Please design the joint piece between a robot's roll reducer and its forearm. It passes 87 N m at peak, and 800 are needed each year.

Reducer side: a flat output face, Ø118, 1 mm proud of the fixed housing round it, with twelve M6 threads on Ø88, 9 mm deep, the first at 15°. Those at 105° and 255° hold ground locating pins, 8 mm in diameter and 8 mm tall.

Forearm side: a 124 H7 bore, 11 mm deep. Its casting blocks the driver at most places, so it is held by five M6×20 screws from the front, through 10 mm of wall, at radius 38 and 60°, 120°, 180°, 210° and 300°. A 6 mm dowel at radius 52, 0°, clocks it.

A Ø45 cable tube passes the middle. Its collar, Ø61 × 3, sits flush in the front, held by three M3 on Ø54 at 60°, 180° and 300°. All angles run anticlockwise, seen from the reducer. Keep the joint under 15 mm long.

The two bolt patterns don't match, so this is an adapter: ten screws hold it to the reducer, and the forearm's five go into threads of its own. It is turned from a slug of 6061-T6, then drilled and tapped on the mill.

Twelve millimetres of thickness suits both patterns. The M6×12 reducer screws sit in 7 mm counterbores, 1 mm below the face, with 5 mm of metal under their heads and 7 mm in the reducer. The forearm's screws get 10 mm of aluminium thread. With about 9 kN each, friction holds 5 × 9,000 × 0.15 × 0.038 = 257 N m, nearly three times the peak.

A reamed 8 mm hole fits one locating pin and a slot the other, so their spacing can't jam. The outside is 123.88, a spigot that at this size has 0.12 to 0.16 mm of play in the forearm's bore, so the forearm can sit up to 0.08 mm off the flange's centre. The flange's play on the reducer's pins adds to that. The front recess, Ø61.5 × 3, takes the tube's collar.

The model, in OpenSCAD:

```openscad
// J4 output flange. X is the roll axis: the front lies at x = -208, the reducer's face at x = -196. Angles run from +Y toward +Z.

$fn = 96;
eps = 0.01;

WIDE_SLIP = 0.12;
POINT = 140;  // angle of the drills
PITCH = 0.5;  // M3
CORE_DRILL = 2.5;  // M3
CLEARANCE = 6.6;  // M6
COUNTERBORE = 11;  // M6

OUTPUT_LEVEL = 30;  // of the reducer's output face, above its seat
OUTPUT_PCD = 88;
LOCATED = [3, 8];  // their output stands only 1 proud, too little for a spigot: these two of its threads, 150 degrees apart, take pins

J4_SEAT = -166;
J4_OUTPUT = J4_SEAT - OUTPUT_LEVEL;
ROOT_SEAT = J4_OUTPUT - 12;
J4_TUBE = 45;  // cable tube: outside
J4_FLANGE = 124;  // output flange
ROOT_BORE = 62;
J4_OUTPUT_SCREWS_SEAT = J4_OUTPUT - 5;
LOCATOR_D = 8;
ROOT_SCREWS_D = 6;
ROOT_SCREWS = [for (angle = [60, 120, 180, 210, 300]) polar(38, angle)];  // four are driven past the forearm's casting, the one at 300 degrees through a hole in it
ROOT_DOWEL_D = 6;
ROOT_DOWEL = [52, 0];
TUBE_COLLAR = [ROOT_BORE - 1, ROOT_SEAT + 3];  // screwed into a recess of the output flange: diameter, rear face
J4_TUBE_SCREWS_D = 3;
J4_TUBE_SCREWS_LENGTH = 8;
J4_TUBE_SCREWS = bolt_circle(54, 3, 60);

function polar(r, angle) = [r * cos(angle), r * sin(angle)];

function bolt_circle(pcd, count, first = 0) =
    [for (k = [0 : count - 1]) polar(pcd / 2, first + 360 * k / count)];

output_spots = bolt_circle(OUTPUT_PCD, 12, 15);  // the twelve threads in the unit's output

// All modules below are drawn along Z, which becomes the roll axis.

module flange_body() {
    r = (J4_FLANGE - WIDE_SLIP) / 2;
    bore = J4_TUBE / 2;
    recess = (TUBE_COLLAR[0] + 0.5) / 2;
    floor_level = TUBE_COLLAR[1];
    rotate_extrude($fn = 360)
        polygon([
            [r - 0.5, ROOT_SEAT], [r, ROOT_SEAT + 0.5],
            [r, J4_OUTPUT - 0.5], [r - 0.5, J4_OUTPUT],
            [bore, J4_OUTPUT],
            [bore, floor_level + 0.5], [bore + 0.5, floor_level],
            [recess, floor_level],
            [recess, ROOT_SEAT + 0.3], [recess + 0.3, ROOT_SEAT]
        ]);
}

module through(d, from = ROOT_SEAT) {
    translate([0, 0, from - eps])
        cylinder(d = d, h = J4_OUTPUT - from + 0.5 + eps);
}

module output_screw_hole() {
    translate([0, 0, ROOT_SEAT - eps])
        cylinder(d = COUNTERBORE, h = J4_OUTPUT_SCREWS_SEAT - ROOT_SEAT + eps);
    through(CLEARANCE);
}

module tube_screw_hole() {
    mouth = TUBE_COLLAR[1];
    depth = J4_TUBE_SCREWS_LENGTH - (mouth - ROOT_SEAT) + 2 * PITCH;
    drilled = depth + 2.5 * PITCH;
    r = J4_TUBE_SCREWS_D / 2;
    core = CORE_DRILL / 2;
    translate([0, 0, mouth])
        rotate_extrude()
            polygon([
                [0, -eps], [r, -eps], [r, depth], [core, depth],
                [core, drilled], [0, drilled + core / tan(POINT / 2)]
            ]);
}

module locator_slot() {
    hull()
        for (v = [-0.5, 0.5])
            translate([0, v, 0]) through(LOCATOR_D);
}

rotate([90, 0, 90])
    difference() {
        flange_body();

        for (k = [0 : 11])
            if (k != LOCATED[0] && k != LOCATED[1])
                translate(output_spots[k]) output_screw_hole();

        for (spot = ROOT_SCREWS)
            translate(spot) through(ROOT_SCREWS_D);

        for (spot = J4_TUBE_SCREWS)
            translate(spot) tube_screw_hole();

        translate(ROOT_DOWEL) through(ROOT_DOWEL_D);

        // A reamed hole on one pin and a slot on the other centre and clock the flange.
        translate(output_spots[LOCATED[0]]) through(LOCATOR_D);
        translate(output_spots[LOCATED[1]]) locator_slot();
    }
```
